Liquid spilt on a pump's deck must not run into the belt opening under the drive block. This seal goes between the two.

Measure x from the block's front face and y from the lead screw's axis, which lies 5 mm off the middle of the block's underside. The block's underside has a recess 1.4 mm deep, from x = 5 to the rear face at x = 32 and 46 mm wide, with 6 mm corner radii in front. Inside it, the pulley's pocket spans x = 9 to 29.5 and y = ±19, with 6.5 mm corners, and must stay clear. The deck is flat painted steel.

Screws pull the block down hard onto the deck, and the seal must not hold it off. Expect water, detergent and 70% ethanol at room temperature. 400 a year.

The block must seat hard on the deck, so a soft closed-cell foam suits better than solid rubber. At 2 mm thick in a 1.4 mm recess it is squeezed by 0.6 mm, or 30%.

The shape is a flat frame, cut by laser, so it needs no tool. Its opening matches the pocket exactly, 20.5 × 38 mm with 6.5 mm corners, which keeps foam away from the belt.

The strip is 3.5 mm wide at the front and sides. That leaves 0.5 mm to the recess wall, where squeezed foam can spread and small placing errors do no harm. At the rear the frame ends flush with the block at x = 32, so the strip there is 2.5 mm wide.

The model, in OpenSCAD:

```openscad
// Gasket. Origin: on the deck at the block's front face, in line with the lead screw; z points up.

$fn = 96;

DRIVE_L = 32;
POCKET_FROM = 9;
POCKET = [20.5, 38];
POCKET_R = 6.5;
GASKET_W = 3.5;
GASKET_T = 2;
GASKET_R = 6;

GASKET = [DRIVE_L - POCKET_FROM + GASKET_W, POCKET[1] + 2 * GASKET_W];

module rounded_rectangle(size, r) {
    offset(r = r)
        square([size[0] - 2 * r, size[1] - 2 * r], center = true);
}

linear_extrude(height = GASKET_T)
    difference() {
        translate([DRIVE_L - GASKET[0] / 2, 0])
            rounded_rectangle(GASKET, GASKET_R);
        translate([POCKET_FROM + POCKET[0] / 2, 0])
            rounded_rectangle(POCKET, POCKET_R);
    }
```
